Two of these rings seal the ball of a gas valve, one on each side, so we need 400,000 a year. Take the ball's centre as datum, along the pipe.

The ring sits in a pocket 23 mm in diameter, with its mouth at 9 mm and its floor at 11.5 mm. A 17.5 mm passage leads on from the floor. The ball is 28 mm, polished, with a 17.5 mm bore whose rims are rounded to 0.3 mm. It turns 90° between stops, but play can leave it 2° short, and it must be tight by then.

Gas comes from either side at up to 5 bar, at -15 to 60 °C. The valve may stand for years and must then turn by hand, with 3 N m at most for both rings and the stem's seals. Pocket depths hold ±0.05 mm.

PTFE has the low friction that a finger-turned valve needs, but it creeps, so the ring has to act as a spring. I make it 0.2 mm too tall for its place. It stands on a heel from 19.2 mm outward, and the back inside that is dished by 0.3 mm, so the 0.5 mm lip can bend.

The cone is 35°, flatter than the ball's 39° at the ring's bore. Contact therefore starts at the lip and covers a band about 1 mm wide. With the ball's rim ending 41.3° off its bore's axis, the ring seals from about 80° of turn.

At 22.9 mm across it drops into the pocket with 0.1 mm of play, and at 2.2 mm thick it stays below the mouth. The 17.6 mm bore keeps it out of the flow.

It is turned from tube, heel and cone in one chucking, because their distance sets the squeeze. The torque at the tightest tolerances still needs a test.

The model, in FreeCAD:

```python
"""Seat. A dished ring that springs: the ball bears on a band of its cone, next to the bore. At its free size, with its heel on z = 0."""

from math import radians, sqrt, tan
import FreeCAD as App
import Part
from FreeCAD import Vector

BALL_D = 28
POCKET_X = 11.5
SEAT_D, SEAT_BORE, SEAT_T, SEAT_CHAMFER = 22.9, 17.6, 2.2, 0.3
SEAT_ANGLE = 35  # flatter than the ball, so that the lip seals and the valve is tight well before its stop
HEEL_D, SEAT_DISH = 19.2, 0.3  # the seat stands on its heel, and its lip springs back into the dish
SEAT_SQUEEZE = 0.2  # of each seat along the pipe, in the assembled valve; pocket depths and seats hold +-0.05
LIP_Z = POCKET_X + SEAT_SQUEEZE - sqrt(BALL_D**2 - SEAT_BORE**2) / 2  # the seat's lip, from its heel


def lean(length, angle):
    """How far a face that slants by angle moves over length."""
    return length * tan(radians(angle))


points = [
    (SEAT_BORE / 2, SEAT_DISH), (HEEL_D / 2, 0), (SEAT_D / 2 - SEAT_CHAMFER, 0), (SEAT_D / 2, SEAT_CHAMFER),
    (SEAT_D / 2, SEAT_T), (SEAT_BORE / 2 + lean(SEAT_T - LIP_Z, 90 - SEAT_ANGLE), SEAT_T), (SEAT_BORE / 2, LIP_Z),
]
profile = Part.makePolygon([Vector(x, 0, z) for x, z in points + points[:1]])
seat = Part.Face(profile).revolve(Vector(0, 0, 0), Vector(0, 0, 1), 360)

result = seat
Part.show(result)
```
